Keys are clamped in a key duplicating machine by two nuts, turned by hand only. This part is the grip that surrounds each nut's threaded brass insert.

- Insert: a plain cylinder of 13 mm diameter that enters from below and ends 17 mm up, with a 0.5 mm chamfer. Its 16 mm collar stays outside, under the grip.
- Tightening torque: 1.5 N m.
- The second nut's axis is 93 mm away. The cutter comes within 33.8 mm of the nut's axis.
- Fingers are oily, brass chips fly, and the nut is turned up to a hundred times a day.
- Quantity: 800 a year.

I make the grip 46 mm long, so 1.5 N m takes 33 N at each tip. Turned towards the cutter, it still clears it by almost 11 mm.

Melamine is hard and stands oil, and it can be moulded straight round the insert. For the mould the body has 2 degrees of draft and rounded corners. Seen from above it tapers from 20 mm in the middle to 8 mm at the tips, which leaves 2 to 3 mm of wall beside the insert. It is 20 mm high, so 3 mm of plastic closes the top over the insert.

Seven shallow flutes in each of the four flanks give oily fingers a hold. They run up the flanks with the draft, so the part still leaves the mould.

The insert is smooth, so the plastic must hold it by shrinkage. Over 13 x 17 mm, 1.5 N m asks for 0.33 MPa of shear, which is to be tested.

The model, in CadQuery:

```python
"""Wing nut."""

from math import radians, tan
import cadquery as cq

THRUST_Z = 30
THRUST_H = 4
WING_L = 46
WING_W = 20
WING_END = 8
WING_H = 20
WING_Z = 38
RIBS = 7
INSERT_D = 13
INSERT_L = 21


def hole(d, at, along, depth):
    """A plain hole that starts at a point and runs along a direction."""
    return cq.Workplane(cq.Plane(origin=at, normal=along)).circle(d / 2).extrude(depth)


def wing_body():
    a, b, e, lean = WING_L / 2, WING_W / 2, WING_END / 2, 2
    outline = (
        cq.Sketch()
        .polygon([(-e, -a), (e, -a), (b, 0), (e, a), (-e, a), (-b, 0), (-e, -a)])
        .vertices("<X or >X")
        .fillet(6)
        .reset()
        .vertices("<Y or >Y")
        .fillet(1.5)
        .reset()
    )
    body = cq.Workplane("XY").placeSketch(outline).extrude(WING_H, taper=lean)
    # Flutes in the four flanks
    for sx in (-1, 1):
        for sy in (-1, 1):
            out = cq.Vector(sx * a, sy * (b - e), 0).normalized()
            up = cq.Vector(0, 0, 1) - out * tan(radians(lean))
            for k in range(RIBS):
                share = (k + 1.4) / (RIBS + 1.8)
                at = cq.Vector(sx * (b + (e - b) * share), sy * a * share, 0) + out * 0.6
                body = body.cut(hole(2.4, at - up, up, WING_H + 2))
    return body


top = INSERT_L - (WING_Z - THRUST_Z - THRUST_H)
room = cq.Workplane("XY").circle(INSERT_D / 2).extrude(top).faces(">Z").edges().chamfer(0.5)

result = wing_body().cut(room)
```
